Design the front floor panel for one half of a wheelchair platform's deck; the same piece, turned over, must serve the other half, so six are made a year. Positions are ahead of the deck's centre / out from its centre seam, in mm. The panel may cover 129 to 500 ahead and 6 to 500 out. It lies on a seam bar reaching to 10 out, on 40 mm beams centred 98, 250, 330 and 480 out, and on one across at 476 ahead. M6 screws may go anywhere along the beams at 98 and 480. A hinge takes M4 at 298, 358 and 418, all 22 out. A strap track takes M6 at 476 ahead, 152.4, 304.8 and 431.8 out. A removable castor tray is held by six M6 on a 52 mm circle centred at 179/44, and must unscrew from above with no access below. It lies flat on the deck from 83 to 275 ahead and 5 to 295 out, so no other screw's head may stand there, except in the tray's pocket at 264/98, 12 mm wide and 4.5 deep. A heel may press with 1,000 N anywhere.

The removable tray sets the one unusual feature. Nobody can hold a nut under the deck, so its six holes are 8.7 mm, for M6 clinch nuts pressed in from below. The circle falls between the seam bar and the first beam, where the nuts have free space beneath them.

The rest is a flat laser-cut sheet of 4 mm S355, powder coated. A heel sets its thickness. The worst heel stands, with the tray off, in the 112 mm span between the beams at 98 and 250. Behind the screws at 343 ahead neither side of that span is held down, so the moment is up to 1,000·112/4 = 28,000 N mm. If 90 mm of the panel's width helps, the stress in a 2 mm sheet is 28,000/60 = 467 MPa, well over the yield of 355. At the free rear edge only about half that width helps, and the stress doubles to some 930 MPa.

So a 2 mm sheet would bend for good under a heel, and so would 3 mm, with 28,000/67.5 = 415 MPa at the rear edge. The 4 mm sheet brings that edge down to 28,000/120 = 233 MPa. The rear edge is still to be tested.

The thickness asks three things of the designers of the pieces around it. The deck's sheets behind must be 4 mm too, to keep the deck level. The screws into the beams and through the hinge must be 2 mm longer than for a 2 mm sheet. The hinge has one leaf on the deck and one under the other half, so its leaves must stand 4 mm apart.

One sheet, 370.5 x 494 mm, does the job of several strips, without joints between them. Six M6 holes over the beams at 98 and 480 hold it down. With no folds, it can be turned over for the other half.

CAD program (CadQuery, mm):

```python
"""Front panel."""

import cadquery as cq

SIDES = (-1, 1)  # right, left
DECK = 1000
SHEET = 4  # at 3 the free rear edge would still yield under a heel
PROFILE = 40
CAP = 4
SIDE_Y, INNER_Y = (DECK - PROFILE) / 2, 98
END_X = DECK / 2 - CAP - PROFILE / 2
CLEAR = {3: 3.4, 4: 4.5, 5: 5.5, 6: 6.6, 8: 9}  # clearance holes
SEAM, SEAM_GAP = 6, 1  # half the gap between the halves; gap between strips
STRIP_X = (-127, -81, -11, 59, 129)  # the seams
FRONT_SCREWS = [(182, SIDE_Y), (219, SIDE_Y), (343, SIDE_Y), (378, SIDE_Y), (343, INNER_Y), (378, INNER_Y)]
HINGE_HOLE_Y = 22
HINGE_PITCH = 60
FRONT_HINGE_HOLES = [298 + k * HINGE_PITCH for k in range(3)]
RAIL_PITCH = 25.4
REAR_RAIL_SCREWS = [side * k * RAIL_PITCH for side in SIDES for k in (6, 12)]
FRONT_RAIL_SCREWS = REAR_RAIL_SCREWS + [side * 17 * RAIL_PITCH for side in SIDES]
PLATE_X = 179
PLATE_RING = 52
PLATE_RING_Y = 44
CLINCH_HOLE = 8.7


def panel_blank(rear, front):
    return (
        cq.Workplane("XY", origin=(rear, SEAM, 0))
        .box(front - rear, DECK / 2 - SEAM, SHEET, centered=False)
        .edges("|Z")
        .fillet(1)
    )


panel = (
    panel_blank(STRIP_X[4] + SEAM_GAP / 2, DECK / 2)
    .faces(">Z")
    .workplane(origin=(0, 0, 0))
    .pushPoints(FRONT_SCREWS + [(END_X, y) for y in FRONT_RAIL_SCREWS if y > 0])
    .hole(CLEAR[6])
    .pushPoints([(x, HINGE_HOLE_Y) for x in FRONT_HINGE_HOLES])
    .hole(CLEAR[4])
    .faces(">Z")
    .workplane(origin=(PLATE_X, PLATE_RING_Y, 0))
    .polarArray(PLATE_RING / 2, 90, 360, 6)
    .hole(CLINCH_HOLE)
)

result = panel
```
